Milk powder bridges over the auger in our feeder's hopper. Please design the stirring piece that a rocking shaft carries; each hopper has two, so 1,000 a year.

All sizes are from the shaft's axis. The shaft is 16 mm thick and has two 7 mm cross holes for each piece, 120 mm apart along it, each with an M5 set screw from the side. At rest the holes stand vertical. The shaft rocks 25 degrees one way and 36 the other. The auger's axis lies 130 mm below and its spiral is 44 mm across. The trough's sides slope at 48 degrees, tangent to a 25 mm radius about the auger's axis. The piece goes in from above.

Running torque is 2 N m at each hole, and 5 N m if the powder jams. Food contact, washed now and then.

One bent rod can stir through both holes at once, so the piece is a U of 6 mm 304 rod, its legs 120 mm apart and pushed down through the shaft. Bending needs no welds, and the rod itself has no crevice. Powder does get into the shaft's holes, where a gap of up to 1 mm stays beside each leg. So at each wash the feeder is unplugged, the hopper's guard and the set screws are taken out, the bows lifted out, and the holes brushed and dried. The set screws go back with fresh food-grade thread locker, as a loose one would let the bow drop onto the auger.

The legs reach 90 mm below the axis. That leaves 18 mm over the spiral and more than 20 mm to the trough at the far end of the swing. Above, the bow rises 150 mm, where bridges form. The two bends have a 20 mm radius at the rod's middle.

A bent rod's legs don't come out exactly 120 mm apart. With 6 mm rod in 7 mm holes, the pair takes ±1 mm, and the set screws remove the play.

In running, 2 N m / 21.2 mm³ gives 94 MPa even if the upper arm takes it all. A 5 N m jam could reach 236 MPa, about where soft 304 starts to bend, so that is to be tested.

The model, in build123d:

```python
"""Agitator bow."""

from functools import cache
from build123d import *

BOW_D = 6
BOW_R = 20
BOW_W = 120
BOW_UP = 150
BOW_DOWN = 90
CUT = Mode.SUBTRACT


def bent_rod(points, radius, d, bore=0):
    with BuildPart() as p:
        with BuildLine() as path:
            FilletPolyline(*points, radius=radius)
        with BuildSketch(Plane(points[0], z_dir=Vector(points[1]) - Vector(points[0]))):
            Circle(d / 2)
            if bore:
                Circle(bore / 2, mode=CUT)
        sweep(path=path.wire())
    return p.part


BOW_PATH = [(0, -BOW_W / 2, -BOW_DOWN), (0, -BOW_W / 2, BOW_UP), (0, BOW_W / 2, BOW_UP), (0, BOW_W / 2, -BOW_DOWN)]


@cache
def make_agitator_bow():
    return bent_rod(BOW_PATH, BOW_R, BOW_D)


result = make_agitator_bow()
```
